The battery boxes on our survey vehicle are opened on site whenever packs are exchanged, so the top edge needs a stiff frame that a lid can seal against for years.

The box is welded from 2 mm aluminium sheet, 176 x 700 mm outside; its centre is the datum. Two packs, each 128 x 320 mm, stand in line with their centres 167 mm either side of it, and must lift straight out. The lid is a 3 mm sheet with a foam gasket, which is squeezed to 2.7 mm; its holes will follow yours.

If the vehicle rolls over, the lid has to hold both packs, 26 kg together. Rain, spray and slurry must stay out, including through the fastenings. Twenty a year.

The 2 mm walls can neither hold threads nor give a gasket a flat seat. I add a laser-cut frame of 6 mm 6061-T6, welded on top. It is 178 x 702 mm outside, 1 mm proud of the walls all round. The opening is 136 x 660 mm, so the packs pass with 4 mm at each side and 3 mm at the ends. That leaves a land 21 mm wide for the gasket.

Threads cut in aluminium would wear out with regular opening. The frame takes ten stainless M5 rivet nuts instead. They have closed ends, so water cannot come in through their threads, and countersunk heads, so the gasket lies flat. Their holes open into the box, and water that runs down a screw could still creep in round the nut, so each nut must be set with sealant under its head and round its shank. The type must grip a 6 mm wall.

They sit about 170 mm apart along the box and 154 mm across, to keep the thin lid pressed down between screws. The packs' weight is only 26 N a screw. The holes are drilled after welding.

The part in CadQuery (millimetres):

```python
"""Battery rim."""

from math import ceil
import cadquery as cq

RIVET_NUTS = {5: (7, 9, 17), 8: (11, 13, 24)}  # countersunk, closed end; thread: shank, head, length
RIM_W = 20
RIM_T = 6
PACK_BOX = (176, 700, 202)


def rivet_nut_seats(body, spots, size=5):
    shank, head, _ = RIVET_NUTS[size]
    return body.faces(">Z").workplane(origin=(0, 0, 0)).pushPoints(spots).cskHole(shank, head, 90)


def lid_screws(size):
    x, y = (v / 2 - RIM_W / 2 - 1 for v in size[:2])
    nx, ny = (ceil(v / 180) for v in size[:2])
    return [(x * (2 * i / nx - 1), y * (2 * j / ny - 1)) for i in range(nx + 1) for j in range(ny + 1) if i in (0, nx) or j in (0, ny)]


size = PACK_BOX
t = RIM_T

opening = (
    cq.Workplane("XY")
    .box(size[0] - 2 * RIM_W, size[1] - 2 * RIM_W, t, centered=(True, True, False))
    .edges("|Z")
    .fillet(4)
)
sheet = (
    cq.Workplane("XY")
    .box(size[0] + 2, size[1] + 2, t, centered=(True, True, False))
    .edges("|Z")
    .fillet(3)
    .cut(opening)
)

result = rivet_nut_seats(sheet, lid_screws(size))
```
